The front of a window-washing drone has a flat upright face. A cover there carries the pilot's camera and a distance sensor, and keeps spray off their leads. Datum: a point on the centreline of that face; y is sideways, z up.

- Flat face available: y ±28, z −40 to +42.
- M3 threads in the body: y ±17 at z −25 and z +4, reached from the front.
- A foam seal under the cover's edge must be held at 2 mm.
- Camera: 14 mm barrel at z −15, looking forward; its 19 × 19 body reaches 10 mm back from the barrel's shoulder, with a lead behind.
- Sensor: 40 × 10 body, 10 deep, centred at z +19; its 44 × 14 flange lies on the outside.
- Spray to IP55, also at the screws.
- 60 a year.

Sixty covers a year don't pay for a mould, so this is sintered in PA12 with 2 mm walls. The base is 56 × 76, the full width of the flat. It tapers over 16 mm to a 49 × 66 front, which still leaves the sensor's 44 mm flange on flat material inside the 2 mm edge rounding.

That depth puts the camera's shoulder against the inside of the front wall, with 6 mm left behind its body for the lead. The openings are 14.4 mm round and 40.4 × 10.4, a 0.4 mm allowance for sintered nylon. An unbroken bead of glue at the camera's shoulder and under the sensor's flange holds them and keeps spray out of these gaps.

Four 11 mm posts take the screws. They reach 2 mm past the cover's edge and land on the body, so they set the seal's gap however hard the screws are tightened. Each head sits in a 7.6 mm well, which has room for a sealing washer.

The part in build123d (millimetres):

```python
"""Nose cover. X is the brief's y and Y its z; Z points forward from the cover's edge, 2 mm in front of the flat face.

NOSE_Z, NOSE_SCREW_Z, CAMERA_Z and NOSE_SENSOR_Z are heights above the ground; the brief's datum lies at NOSE_Z.
"""

from build123d import *

CLEAR = {2: 2.4, 2.5: 2.9, 3: 3.4, 4: 4.5, 5: 5.5, 6: 6.6}
FIT = 0.2  # gap on each side, in sintered nylon
WALL = 2
GASKET_SET = 2
SEAL_WASHER = {2.5: (6, 2.7), 3: (7, 3.2)}
NOSE_Z, NOSE_DEPTH, NOSE_BASE, NOSE_FACE, NOSE_R = 342, 16, (56, 76), (49, 66), 9
NOSE_SCREW_Y, NOSE_SCREW_Z, NOSE_SEAT = 17, (317, 346), 9.5
CAMERA_Z, CAMERA_D, NOSE_SENSOR_Z = 327, 14, 361
SENSOR, SENSOR_DEPTH = (40, 10), 10
COVER_POST_D = 11
CUT = Mode.SUBTRACT
UP, DOWN, AHEAD, BACK, LEFT, RIGHT = (Vector(v) for v in ((0, 0, 1), (0, 0, -1), (1, 0, 0), (-1, 0, 0), (0, 1, 0), (0, -1, 0)))
SIDES = (1, -1)


def bosses(d, points, z0, z1, plane=Plane.XY, mode=Mode.ADD):
    with BuildSketch(plane.offset(z0)) as section:
        with Locations(*points):
            Circle(d / 2)
    extrude(section.sketch, z1 - z0, mode=mode)


def holes(d, points, z0, z1, plane=Plane.XY):
    bosses(d, points, z0, z1, plane, CUT)


def block(size, z0, z1, radius=0, at=(0, 0), plane=Plane.XY, mode=Mode.ADD):
    with BuildSketch(plane.offset(z0)) as section:
        with Locations(at):
            RectangleRounded(*size, radius) if radius else Rectangle(*size)
    extrude(section.sketch, z1 - z0, mode=mode)


def grown(size, by):
    return tuple(v + by for v in size)


NOSE_SCREWS = [(side * NOSE_SCREW_Y, z - NOSE_Z) for z in NOSE_SCREW_Z for side in SIDES]


def sensor_window(plane):
    block(grown(SENSOR, 2 * FIT), -SENSOR_DEPTH, 1, 3, plane=plane, mode=CUT)


with BuildPart() as nose:
    for inset, mode in ((0, Mode.ADD), (WALL, CUT)):
        for size, z in ((NOSE_BASE, 0), (NOSE_FACE, NOSE_DEPTH - inset)):
            with BuildSketch(Plane.XY.offset(z)):
                RectangleRounded(*grown(size, -2 * inset), NOSE_R - inset)
        loft(mode=mode)
    fillet(nose.edges().group_by(Axis.Z)[-1], WALL)
    bosses(COVER_POST_D, NOSE_SCREWS, -GASKET_SET, NOSE_DEPTH - 1)
    holes(CLEAR[3], NOSE_SCREWS, -GASKET_SET, NOSE_DEPTH)
    holes(SEAL_WASHER[3][0] + 0.6, NOSE_SCREWS, NOSE_SEAT, NOSE_DEPTH)
    holes(CAMERA_D + 2 * FIT, [(0, CAMERA_Z - NOSE_Z)], 0, NOSE_DEPTH)
    sensor_window(Plane((0, NOSE_SENSOR_Z - NOSE_Z, NOSE_DEPTH), AHEAD, UP))

result = nose.part
```
